When our breaker closes, a cam strikes a roller and so turns the main shaft through 38.5° in about 50 ms. Please design the lever that carries the roller. One a breaker, 500 a year.

Sideways sizes are from the cam's middle plane:

- Main shaft, 29.97 mm, pushed through the lever by hand after the lever is in place; it must come out again.
- Roller, 32 mm in diameter and 16 mm wide, with a needle bearing on a 15.95 mm pin, 75 mm from the shaft.
- Cam, 16 mm thick, up to 72.6 mm in radius, on an axis 107.2 mm from the main shaft. Before full lift its tip dips into the lever's outline, about 40 mm from the main shaft.
- The cam's hub, 46 mm in diameter, starts 8 mm to one side. With the breaker open, the roller's pin is only 41 mm from the cam's axis.
- On that same side the next lever begins at 22 mm.

The shaft needs up to 250 N m, all of it through this lever.

Roller and cam lie in one plane, so the lever is a fork that holds the roller's pin on both sides. The slot is 18 mm wide, 1 mm more than roller and cam on each side. It runs on to 22 mm from the shaft's axis, because the cam's tip passes between the cheeks on its way; 7 mm of steel remains over the bore.

It is milled from C45, 30 mm thick, with cheeks of 6 mm. At 75 mm, 250 N m means at least 3.3 kN on the roller. Where the slot reaches its full width the cheeks are 41 mm high, and bending gives about 147 N m / 3420 mm³ = 43 MPa.

The eye's radius is 14 mm. With the breaker open it clears the cam's hub by 41 − 23 − 14 = 4 mm.

The shaft slides through a 30 mm bore, and an 8 mm spring pin across the 50 mm hub fixes it. Each shear plane carries 250 / 0.030 = 8.3 kN.

The part in CadQuery (millimetres):

```python
"""Roller lever."""

import math
import cadquery as cq

O = (0, 0)


def polar(centre, radius, angle):
    return centre[0] + radius * math.cos(math.radians(angle)), centre[1] + radius * math.sin(math.radians(angle))


ROLLER_FORK_X = 22
ROLLER_FORK_W = 18
SHAFT_D = 30
HUB_D = 50
FORK_W = 30
PIN_D = 16
ROLLER_ARM = 75


def lever_arm(hub_r, length, eye_r, thickness):
    lean = 90 - math.degrees(math.asin((hub_r - eye_r) / length))
    eye, half = (length, 0), thickness / 2
    a, b, c, d = polar(O, hub_r, lean), polar(O, hub_r, -lean), polar(eye, eye_r, -lean), polar(eye, eye_r, lean)
    return (
        cq.Workplane("XY")
        .moveTo(*a)
        .threePointArc((-hub_r, 0), b)
        .lineTo(*c)
        .threePointArc((length + eye_r, 0), d)
        .close()
        .extrude(half, both=True)
    )


fork_slot = (
    cq.Workplane("XZ")
    .center(ROLLER_FORK_X + ROLLER_ARM, 0)
    .slot2D(2 * ROLLER_ARM, ROLLER_FORK_W)
    .extrude(HUB_D, both=True)
)
shaft_bore = cq.Workplane("XY").circle(SHAFT_D / 2).extrude(FORK_W, both=True)
cross_hole = cq.Workplane("XZ").circle(8 / 2).extrude(HUB_D, both=True)
pin_hole = cq.Workplane("XY").center(ROLLER_ARM, 0).circle(PIN_D / 2).extrude(FORK_W, both=True)

lever = (
    lever_arm(HUB_D / 2, ROLLER_ARM, 14, FORK_W)
    .cut(fork_slot)
    .cut(shaft_bore)
    .cut(cross_hole)
    .cut(pin_hole)
)

result = lever
```
